400 a year are needed of the rail that carries a patient's calf support and guides a sliding bar, one on each side of a therapy machine. Both sides should use the same part.

Positions are from the front end.
- A 13 mm bar slides 100 mm in it. In front it runs in a plastic bush, 15.08 mm outside and 10 long, pressed into its mouth. Its tail has a 14.4 mm follower, which goes back as far as 219 mm.
- A saddle, bored 18.15 mm and 24 long, holds it at 44 mm, glued on. Through it come an M5 clamping screw from above and an M4 stop screw from one side.
- A 4 mm locking pin crosses from the side at 17 mm.
- Support straps, 38 mm wide, go round it at 149 and 255 mm.
- The bar brings up to 43 N m, bending vertically. Side bending adds up to 15% to the stress.
- A soft plug, pressed 10 mm in, closes the back end.
- Wiped with disinfectant, held by hands.

Saddle and follower together call for a standard tube: 18 mm outside with a 1.6 mm wall has a 14.8 mm bore, which leaves the follower 0.4 mm of play. But a usual wall tolerance of 10% moves the bore by 0.32 mm either way, and a welded tube has a bead inside. So it must be ordered cold-drawn, without a bead, and with a bore of 14.5 to 14.9 mm: the follower then always passes, and the reamer always cuts. Stainless 304 needs no coating that straps and hands would wear away.

It is sawn to 300 mm, which leaves 26 mm behind the last strap. Only the front needs a closer bore: it is reamed to 15 mm, 12 deep, so the bush is a press fit and seats fully.

If all 43 N m bent the tube, it would bear 43,000 / 311 mm³ = 138 MPa, or 159 with the side bending, under the 210 or so at which 304 yields. The locking pin's 4.2 mm hole crosses sideways at mid-height, where vertical bending hardly loads it, and side bending is still small there, 12 mm behind the middle of the bush. The clamping and stop screws get 5.5 and 4.5 mm holes in one wall each, inside the saddle, which backs up the tube there.

All holes are drilled in both rails, so one part fits either side.

Straight from the saw and the drill, the ends and the holes have sharp edges, which could cut a hand and score the follower as it is pushed in. So after reaming and drilling all are deburred, inside and out, with the edges broken by 0.2 to 0.3 mm. The holes take a sprung deburring blade, which reaches through to their inner edges and follows the curve of the wall. At the mouth the broken edge also helps the bush to start straight. The model leaves these edges plain, and a note in it asks for the work.

The model, in CadQuery:

```python
"""Rail. The origin is on its axis, in the middle of the saddle; x runs to the front end, at x = 44, and z up."""

import cadquery as cq

CLEAR = {2: 2.4, 3: 3.4, 4: 4.5, 5: 5.5, 6: 6.6, 8: 9}  # clearance holes
RAIL_X = (-256, 44)
RAIL_D = 18
RAIL_WALL = 1.6
GUIDE_D = 15
GUIDE_L = 10

LOCK_X = 27
LOCK_D = 4.2
GUIDE_SEAT = GUIDE_L + 2

# Edges are drawn plain: deburr ends and holes, inside and out, and break their edges by 0.2 to 0.3
rail = (
    cq.Workplane("YZ", origin=(RAIL_X[0], 0, 0))
    .circle(RAIL_D / 2)
    .circle(RAIL_D / 2 - RAIL_WALL)
    .extrude(RAIL_X[1] - RAIL_X[0])
)
rail = rail.cut(cq.Workplane("YZ", origin=(RAIL_X[1], 0, 0)).circle(GUIDE_D / 2).extrude(-GUIDE_SEAT))
rail = rail.cut(cq.Workplane("XY").circle(CLEAR[5] / 2).extrude(RAIL_D))
rail = rail.cut(cq.Workplane("XZ").circle(CLEAR[4] / 2).extrude(RAIL_D))
rail = rail.cut(cq.Workplane("XZ", origin=(LOCK_X, 0, 0)).circle(LOCK_D / 2).extrude(RAIL_D, both=True))

result = rail
```
